Die plates are held on the work beams of our wire EDM by straps, two on each machine, so 100 a year. Design the strap.

Each beam has a row of M10 threads, 50 mm apart. One takes the clamp screw, with a washer of 20 mm diameter under its head. The next takes a jack screw, whose hexagon head, 16 mm across flats, is set level with the plate's top and supports the strap's heel. The plate's edge normally lies 20 mm from the clamp screw, on the other side. It varies, because plates do not match the 50 mm pitch. The strap should overlap the plate by about 25 mm.

Plates are 12 to 85 mm thick. Sparks do not push, so the screw is tightened to only 10 N m, which gives 10 / (0.2 x 0.01) = 5000 N. The beam is 60 mm wide. Water-based fluid wets the strap, and operators handle it daily.

The jack screw takes up the plate's thickness, so the strap can be a plain flat bar. It is milled from C45 and blackened, 130 mm long, 30 wide and 15 thick.

Its nose reaches 45 mm from the clamp screw and grips the plate by 25 mm. Its heel reaches 85 mm, which covers the whole head of the jack screw at 50 mm. At its tip the nose presses on the plate with 5000 x 50 / 95 = 2600 N.

A slot 11 mm wide and 50 long replaces a round hole, so that the nose can be set nearer or farther as the plate's edge varies. The slot sets the heel's length: with the nose 25 mm farther, the heel still reaches 60 mm and covers the jack screw's head, which lies between 41 and 59 mm. A heel of 65 mm would reach only 40 mm there and miss the head. The slot is also the weakest section, with 19 mm of width left. If only the tip of the nose bears, the stress there is 5000 x 45 x 50 / 95 / (19 x 15² / 6) = 166 N/mm², about half of C45's yield strength. With the nose 25 mm farther it is 5000 x 70 x 50 / 120 / (19 x 15² / 6) = 205 N/mm², about 60% of it. The top of the nose is bevelled by 10 mm. The other edges, those of the slot too, would cut the operators' hands if they were left sharp; they are broken by 0.5 mm before the strap is blackened.

The part in CadQuery (millimetres):

```python
"""Strap clamp."""

import cadquery as cq

WORK_T = 30
CLAMP_Y = (-45, 85)
CLAMP_W = 30
CLAMP_T = 15
CLAMP_SLOT = (-20, 30)
EDGE_BREAK = 0.5
CLEARANCE = {3: 3.4, 4: 4.5, 5: 5.5, 6: 6.6, 8: 9, 10: 11, 12: 13.5, 16: 17.5}


def make_strap_clamp():
    """A slotted strap after DIN 6314. Its heel lies on a jack screw, for work from 12 to 85 thick.
    It is drawn on a plate 30 thick, with the origin on the clamp screw's axis at the beam's top."""
    (nose, heel), top = CLAMP_Y, WORK_T + CLAMP_T
    slot = (
        cq.Workplane("XY")
        .center(0, sum(CLAMP_SLOT) / 2)
        .slot2D(CLAMP_SLOT[1] - CLAMP_SLOT[0], CLEARANCE[10], 90)
        .extrude(top)
    )
    return (
        cq.Workplane("YZ")
        .polyline([(nose, WORK_T), (heel, WORK_T), (heel, top), (nose + 10, top), (nose, top - 10)])
        .close()
        .extrude(CLAMP_W / 2, both=True)
        .edges()
        .chamfer(EDGE_BREAK)
        .cut(slot)
        .edges("%CIRCLE")  # the slot's arcs; the chamfer runs on along its straight edges
        .chamfer(EDGE_BREAK)
    )


result = make_strap_clamp()
```
